In a mobile toilet, this part carries the toilet body and the sewage tank above a drain valve. 20 a year are needed.

Origin at the cart's middle, x to the rear, y to the right, in mm:
- Toilet body above: D-shaped foot from x = -300 to 252, 283 wide, with M5 nuts at (-200, ±66), (-30, ±103), (150, ±119) and (232, ±60). The part must stay hidden under this foot.
- Five posts below, 25 across, tapped M8, at (-105, -20), (75, ±112) and (228, ±112).
- Tank outlet passing down at (-25, 0), 99 across at its root.
- Tank strap, 25 wide, passing down at x = 47.5 on both sides of the tank, which is 186 wide there.
- Five cables through a grommet for a 24 mm hole at (202, 0).

The tank stands on rubber feet on the top face, so nothing may project there. A 150 kg user may drop onto the seat's front, at x = -370. Splashes of urine and cleaner occur.

Everything above and below is flat, so a flat plate does. Aluminium 6061-T6 keeps it light and free of rust. Urine and strong cleaners would still pit the bare metal, so the plate is painted once its holes are drilled. It is laser-cut; the small holes are then drilled and countersunk in a jig.

The outline follows the body's foot, set in by 12 mm and ending at x = 245, so no edge shows.

The thickness is 8 mm because the post screws must lie flush. An M8 countersink goes 4.5 mm deep, which leaves 3.5 mm under the head. A 5 mm plate would keep only 0.5 mm. The toilet body's walls are far deeper than this plate and take most of the overall bending. The plate spreads the load from eight body screws to five posts.

The outlet's hole is 100 mm, 0.5 mm clear of the root all round. Two slots of 34 × 8 mm lie just outside the tank's flanks, so the strap drops straight down. Plain 5.5 mm holes let the body's screws come from below.

The part in build123d (millimetres):

```python
"""Deck."""

import math
from build123d import *

SIDES = (-1, 1)  # left, right
CLEAR = {3: 3.4, 4: 4.5, 5: 5.5, 6: 6.6, 8: 9}
SINK = {5: 11.2, 6: 13.4, 8: 17.9}  # heads of ISO 10642
PLATE_L = 815
ARC_ENDS = (42, 74, 90)
FLOOR_LINE = (-300, 62, 150, 1450)
MOULD_R = 6  # rounded edges of the rotomoulded pieces
FLOOR_SCREWS = [(x, s * y) for x, y in ((-200, 66), (-30, 103), (150, 119), (232, 60)) for s in SIDES]
DECK_T, DECK_INSET, DECK_END, DECK_CABLE_X, DECK_CABLE_D = 8, 12, 245, 202, 24
DECK_POST_X = (75, 228)
DECK_POST_Y = 112
DECK_POSTS = [(-105, -20)] + [(x, s * DECK_POST_Y) for x in DECK_POST_X for s in SIDES]
DECK_POST_THREAD = 8
TANK_PLAN = [(-225, 40, 25), (-110, 70, 200), (15, 93, 200), (185, 93, 30)]  # x, half width, corner radius
STRAP_X = 47.5
STRAP_W = 25
DRAIN = (-25, 0)
SPIGOT_STOCK = (87, 72)


def polar(r, angle):
    return r * math.cos(math.radians(angle)), r * math.sin(math.radians(angle))


CUT = Mode.SUBTRACT


def boss(d, span, at=((0, 0),), on=Plane.XY, mode=Mode.ADD):
    with Locations(*[on.location * Pos(*p, sum(span) / 2) for p in at]):
        Cylinder(d / 2, abs(span[1] - span[0]), mode=mode)


def hole(d, span, at=((0, 0),), on=Plane.XY):
    boss(d, span, at, on, CUT)


def countersunk(d, face, depth, at, on=Plane.XY):
    hole(CLEAR[d], (face, face + depth), at, on)
    with Locations(*[on.location * Pos(*p, face) * Rot(0 if depth > 0 else 180, 0, 0) for p in at]):
        Cone(SINK[d] / 2, 0, SINK[d] / 2, align=(Align.CENTER, Align.CENTER, Align.MIN), mode=CUT)


def egg(line, rear, inset=0, on=Plane.XY, corner=0):
    """The toilet's D-shaped plan: three tangent arcs a side, cut square at the rear."""
    with BuildSketch(on) as sketch:
        with BuildLine():
            for side in SIDES:
                point = Vector(line[0] + inset, 0)
                for radius, a, b in zip(line[1:], (0, *ARC_ENDS), ARC_ENDS):
                    centre = point - Vector(*polar(radius - inset, 180 - side * a))
                    ThreePointArc(point, centre + Vector(*polar(radius - inset, 180 - side * (a + b) / 2)), point := centre + Vector(*polar(radius - inset, 180 - side * b)))
                Line(point, (PLATE_L / 2, point.Y))
            Line((PLATE_L / 2, point.Y), (PLATE_L / 2, -point.Y))
        make_face()
        split(bisect_by=Plane.YZ.offset(rear), keep=Keep.BOTTOM)
        if corner:
            fillet(sketch.vertices().group_by(Axis.X)[-1], corner)
    return sketch.sketch


def slot(length, width, on=Plane.XY):
    with BuildSketch(on) as sketch:
        SlotOverall(length, width)
    return sketch.sketch


TANK_HALF = TANK_PLAN[-1][1]

with BuildPart() as deck:
    extrude(egg(FLOOR_LINE, DECK_END, DECK_INSET, corner=10), DECK_T, dir=(0, 0, -1))
    hole(CLEAR[5], (0, -DECK_T), FLOOR_SCREWS)
    hole(SPIGOT_STOCK[0] + 2 * MOULD_R + 1, (0, -DECK_T), [DRAIN])
    hole(DECK_CABLE_D, (0, -DECK_T), [(DECK_CABLE_X, 0)])
    for s in SIDES:
        extrude(slot(STRAP_W + DECK_T + 1, DECK_T, Plane((STRAP_X, s * (TANK_HALF + DECK_T / 2), 0))), -DECK_T, mode=CUT)
    countersunk(DECK_POST_THREAD, 0, -DECK_T, DECK_POSTS)

result = deck.part
```
